- Needed: 200 a year, two for each waiter robot.
- Job: join a driven wheel's polyurethane tread to its axle.
- Datum: the gearhead's face, measured outward along the axle.
- Axle: 15 mm, ends at 85.5, tapped M6; a 5 × 5 × 12 key is centred at 78. A 20 mm sleeve ends at 70 and stops the part. A 20 mm washer and the end screw clamp it.
- Bearings: centred at 40.5 and 51.5, in a housing 44 across that ends at 68.
- Tread: 127 across, 36 wide, moulded straight onto this part. It mustn't creep or peel. Its middle should lie as near the bearings as possible.
- Load: 167 N on the wheel, 5 N m peak torque.
- Environment: mopped floors, 0.8 m/s.

A plain disc outboard of the sleeve would put the tread's middle at 88 mm, 36.5 mm beyond the outer bearing. I dish the hub instead. A 100 mm recess, 30 deep, swallows the bearing housing and brings the middle to 58 mm, only 6.5 mm beyond that bearing. A 6 mm web joins the rim to the boss.

All of this is round, so it is turned from aluminium 6061-T6 bar. Rim, recess and bore come from one chucking and run true to each other.

The rim is 112 mm across and 6 thick. Two grooves, 5 wide and 2 deep, lock the tread sideways. Twelve blind 6 mm holes between them stop it creeping round. They end 2.2 mm short of the recess, so the tread material can't leak through.

The boss ends at 86 mm, 0.5 past the axle, so the washer clamps the hub and not the shaft. At 5 N m the key presses on the keyway with 667 N over 14 mm², or 48 MPa.

The model, in CadQuery:

```python
"""Wheel hub."""

import math
import cadquery as cq


def sin(degrees):
    return math.sin(math.radians(degrees))


def cos(degrees):
    return math.cos(math.radians(degrees))


WHEEL_W = 36
TRACK = 420
RIM_D = 112
RIM_BORE = 100
RIM_GROOVE_AT, RIM_GROOVE_W, RIM_KEY_DEEP, RIM_HOLE_D, RIM_HOLES = 10, 5, 2, 6, 12  # the tyre flows into two grooves and a row of blind holes, which lock it to the rim
GEARHEAD_X = 152
WHEEL_KEY, WHEEL_KEYWAY = (5, 12), 3  # DIN 6885 A 5 x 5 x 12
BEARING_BORE = 15
HUB_AT, HUB_END, HUB_D = 70, 86, 30
WHEEL_AT = TRACK / 2 - GEARHEAD_X
SIDES = (-1, 1)


def drilled(d, depth):
    """What a drill takes out whose point goes so far under z = 0."""
    return turned([(0, -depth), (d, 0.3 * d - depth), (d, 1), (0, 1)])


def radial(turn, radius, z):
    """The plane that faces away from the wheel's axis, z, at this angle round it."""
    return cq.Plane((radius * cos(turn), radius * sin(turn), z), (-sin(turn), cos(turn), 0), (cos(turn), sin(turn), 0))


def turned(profile):
    """A solid of revolution about z from its (diameter, z) corners."""
    return cq.Workplane("XZ").polyline([(d / 2, z) for d, z in profile]).close().revolve(360, (0, 0), (0, 1))


WHEEL_KEY_TOP = BEARING_BORE / 2 - WHEEL_KEYWAY + WHEEL_KEY[0] + 0.3
RIM_IN, RIM_OUT = WHEEL_AT - WHEEL_W / 2, WHEEL_AT + WHEEL_W / 2
RIM_GROOVES = [WHEEL_AT + k * RIM_GROOVE_AT - RIM_GROOVE_W / 2 for k in SIDES]
RIM_SEATS = [radial(360 * (k + 0.5) / RIM_HOLES, RIM_D / 2, WHEEL_AT) for k in range(RIM_HOLES)]
RIM_HOLE_DEEP = RIM_KEY_DEEP + 0.3 * RIM_HOLE_D  # to the drill's point


def rim_profile():
    floor = RIM_D - 2 * RIM_KEY_DEEP
    return [(RIM_D, RIM_IN), *(corner for z in RIM_GROOVES for corner in ((RIM_D, z), (floor, z), (floor, z + RIM_GROOVE_W), (RIM_D, z + RIM_GROOVE_W))), (RIM_D, RIM_OUT)]


outside = [*rim_profile(), (HUB_D, RIM_OUT), (HUB_D, HUB_END - 1), (HUB_D - 2, HUB_END), (BEARING_BORE, HUB_END)]
inside = [(BEARING_BORE, HUB_AT + 0.5), (BEARING_BORE + 1, HUB_AT), (RIM_BORE, HUB_AT), (RIM_BORE, RIM_IN)]
blind_hole = drilled(RIM_HOLE_D, RIM_HOLE_DEEP).val()
hub = turned(outside + inside)
for seat in RIM_SEATS:
    hub = hub.cut(cq.Workplane(obj=blind_hole.moved(cq.Location(seat))))
keyway = cq.Workplane("XY", origin=(0, 0, HUB_AT)).box(WHEEL_KEY_TOP, WHEEL_KEY[0], HUB_END - HUB_AT, centered=(False, True, False))

result = hub.cut(keyway)
```
